Four relay contact blades must follow one tilting iron armature, insulated from it and each other at 250 V AC. Measure from the hinge axis: y forward, z toward the contacts. The armature lies between y 0 and 1.2, with 1.6 holes at x ±4, z 4.4 and a 1.3 hole at x 0, z 6.7. Closed, its back must stay 0.1 off the core, whose round 8 mm face is centred at x 0, z 10.4; the bobbin around it is then 0.7 behind the armature.

The blades, 2.9 x 0.2 at a pitch of 4.4, lie at y 2.9 from z −4.2 to 20.2, each with a 1.2 hole at z 5.65. They need 10 mm free below the contact at z 18.9. A flag's eye, 1.1 deep, follows the point x 0, y 5.45, z 13.9. A test plunger pushes toward +z with up to 6.5 N at x −5.8, y 6 to 7, z 3.7. Two million a year.

Moulding the plastic round all four blades fixes them to each other in one shot, and the plastic fills their 1.2 mm holes as anchors. PBT-GF30 V0 is stiff and flame-retardant.

The block grips the blades from z 3 to 8.3 and leaves 10.6 mm free. The blades are 1.5 mm apart, so 0.8 mm fences stand between them and run down to the ends of their tails. A 12 mm wide pad rests on the iron, with the blades 1.6 mm away from it; a skirt covers part of the tails' backs.

Two 1.5 mm studs pass through the armature and are staked to 2.3 mm heads. A 1.2 mm pip passes through the third hole and stands 0.1 mm proud, to land on the core. The middle fence ends in a round 1.0 mm finger for the flag. The plunger meets a boss 2.8 x 2 mm and 2 long; with its rounded corners, 6.5 × 2 / 1.63 = 8 MPa.

The part in CadQuery (millimetres):

```python
"""Carrier. The origin is on the hinge axis; Y points backward, so the brief's y values are negative here."""

import cadquery as cq

SIDES = (-1, 1)
PITCH = 4.4
POLES = [(k - 1.5) * PITCH for k in range(4)]
BETWEEN = [-PITCH, 0, PITCH]
RESIDUAL = 0.1
PLATE_T = 1.2
PIP_Z = 6.7
PIP_D = 1.2
STUDS, STUD_D, STUD_HEAD = [(s * 4, 4.4) for s in SIDES], 1.5, (2.3, 0.5)
CARRIER_W, CARRIER_Y, CARRIER_Z, FENCE_T, FENCE_Z = 17.6, -5, (3, 8.3), 0.8, (-4.2, 14.5)
CARRIER_BACK, PAD_W, PAD_Z, SKIRT_Z = -1.8, 12, (2, 7.35), -1.7  # only a pad touches the iron: 2.6 of creepage from the blades
BLADE_Y, BLADE_T, BLADE_W = -2.92, 0.2, 2.9
ANCHOR_D = 1.2
FINGER_Y, FINGER_Z, FINGER_D = -5.45, 13.9, 1
BOSS_W, BOSS_Y, BOSS_Z = 2.8, -7, (3.7, 5.7)
BUTTON_X = -5.2


def about(middle, size):
    return middle - size / 2, middle + size / 2


def slab(width, ys, zs):
    """A block centred on x = 0, between two depths and two heights."""
    return (
        cq.Workplane("XY", origin=(0, sum(ys) / 2, sum(zs) / 2))
        .box(width, ys[1] - ys[0], zs[1] - zs[0])
    )


def rods(centres, d, span):
    """Round pins along Y; the centres are given in (x, z)."""
    return (
        cq.Workplane("XZ", origin=(0, span[1], 0))
        .pushPoints(centres)
        .circle(d / 2)
        .extrude(span[1] - span[0])
    )


tails, tips = FENCE_Z
carrier = slab(CARRIER_W, (CARRIER_Y, CARRIER_BACK), CARRIER_Z).edges("|Y").fillet(0.4)
carrier = carrier.union(slab(3 * PITCH + BLADE_W, (BLADE_Y, CARRIER_BACK), (SKIRT_Z, CARRIER_Z[0])))  # skirt between the blades' tails and the iron
carrier = carrier.union(slab(PAD_W, (CARRIER_BACK, -PLATE_T), PAD_Z))

front, back = about(FINGER_Y, 0.8)  # the middle fence ends in a finger for the flag
finger = [(CARRIER_Y, CARRIER_Z[1]), (front, FINGER_Z), (back, FINGER_Z), (back, FINGER_Z - 1.8), (CARRIER_BACK, FINGER_Z - 1.8)]
for x in BETWEEN:  # fences between the poles, as long as the blades' tails
    top = [(CARRIER_Y, tips), (CARRIER_BACK, tips)] if x else finger
    fence = (
        cq.Workplane("YZ", origin=(x, 0, 0))
        .polyline([(CARRIER_BACK, tails), (CARRIER_Y + 0.8, tails), (CARRIER_Y, CARRIER_Z[0]), *top])
        .close()
        .extrude(FENCE_T / 2, both=True)
    )
    carrier = carrier.union(fence)
carrier = carrier.union(
    cq.Workplane("YZ")
    .center(FINGER_Y, FINGER_Z)
    .circle(FINGER_D / 2)
    .extrude(FENCE_T / 2, both=True)
)

# boss that the test plunger pushes
boss = (
    cq.Workplane("XZ", origin=(BUTTON_X, CARRIER_Y, sum(BOSS_Z) / 2))
    .rect(BOSS_W, BOSS_Z[1] - BOSS_Z[0])
    .extrude(CARRIER_Y - BOSS_Y)
    .edges("|Y")
    .fillet(0.6)
)
carrier = carrier.union(boss)

carrier = carrier.union(rods(STUDS, STUD_D, (-PLATE_T, 0)))
carrier = carrier.union(rods([(0, PIP_Z)], PIP_D, (-PLATE_T, RESIDUAL)))  # lands on the core, so the armature can't stick
carrier = carrier.union(rods(STUDS, STUD_HEAD[0], (0, STUD_HEAD[1])))  # heads as staked; the studs are moulded straight, 1.2 beyond the iron

# slots for the blades, each with an anchor left standing through the blade's hole
slots = (
    cq.Workplane("XZ", origin=(0, BLADE_Y, 0))
    .pushPoints([(x, (tails + tips) / 2) for x in POLES])
    .rect(BLADE_W, tips - tails)
    .pushPoints([(x, sum(CARRIER_Z) / 2) for x in POLES])
    .circle(ANCHOR_D / 2)
    .extrude(BLADE_T / 2, both=True)
)
result = carrier.cut(slots)
```
